The toy has two push buttons at the back of its head, and both use this cap: 200,000 a year.

Under each cap is a tactile switch on a circuit board. Its round plunger is 3.5 mm across and stands 0.8 mm above the switch body; it travels 0.25 mm at 1.6 N. Take the plunger's top as datum. The shell's inner face is 1.2 mm above it and the outer face 3.2 mm, with a 5.9 mm hole through. Outside is a recess 2 to 6 mm deep, where a child's fingertip must find the button.

A charging plug goes in next to it; its body comes within 5.2 mm of the button's axis. The cap is dropped in before the board, must never fall out, and must not hold the switch down, whatever the tolerances.

The hole keeps the cap in if the cap has a flange behind it. I make the flange 7.6 mm across, with its front 0.8 mm above the plunger's top. The shell is at 1.2 mm, so the cap floats by 0.4 mm and no stack of tolerances can press the switch.

A cap that floats could wander off the plunger, but the hole keeps its barrel within 0.15 mm of the middle, and within about 0.3 mm at the plunger if it tilts. A skirt 0.2 mm deep thickens the flange to 1 mm; it doesn't guide the cap, as it lifts clear of the plunger when the cap floats out by 0.4 mm. With 0.25 mm of travel its rim reaches 0.45 mm down, still clear of the switch body 0.8 mm below.

The barrel is 5.6 mm across, 0.15 mm clear all round, and stands 3.6 mm above the recess floor with a rounded edge. The plug's body passes 2.4 mm away.

It is moulded in ABS and parted at the back of the flange. A core hole about 1.7 mm across leaves 1.5 mm at the top, so the fingertip face doesn't sink.

The part in OpenSCAD (millimetres):

```openscad
// Button cap.

$fn = 96;

WALL = 1.5;
HEAD_WALL = 2;
BOARD_Z = -18;
PORT_Z = -25.5;
BUTTON_D = 5.6;
BUTTON_H = 6;
SWITCH_H = 4.3;
BUTTON_SKIRT = 0.2;
BUTTON_FLOAT = 0.4;  // the cap floats, so that no stack of tolerances holds a switch down

flange = BOARD_Z - SWITCH_H - PORT_Z - HEAD_WALL - BUTTON_FLOAT;
top = flange + BUTTON_H;

rounding = 0.7;  // radius of the top edge
draft = atan(0.05 / BUTTON_H);
rounding_x = BUTTON_D / 2 - 0.05 - rounding * (1 - sin(draft)) / cos(draft);
steps = $fn / 4;

rotate_extrude()
    polygon(concat(
        [
            [0.9, 0],
            [2.1, 0],
            [2.3, -BUTTON_SKIRT],
            [BUTTON_D / 2 + 1, -BUTTON_SKIRT],
            [BUTTON_D / 2 + 0.95, flange],
            [BUTTON_D / 2, flange]
        ],
        [
            for (i = [0 : steps])
                let (a = draft + (90 - draft) * i / steps)
                [rounding_x + rounding * cos(a), top - rounding + rounding * sin(a)]
        ],
        [
            [0, top],
            [0, top - WALL],
            [0.85, top - WALL]
        ]
    ));
```
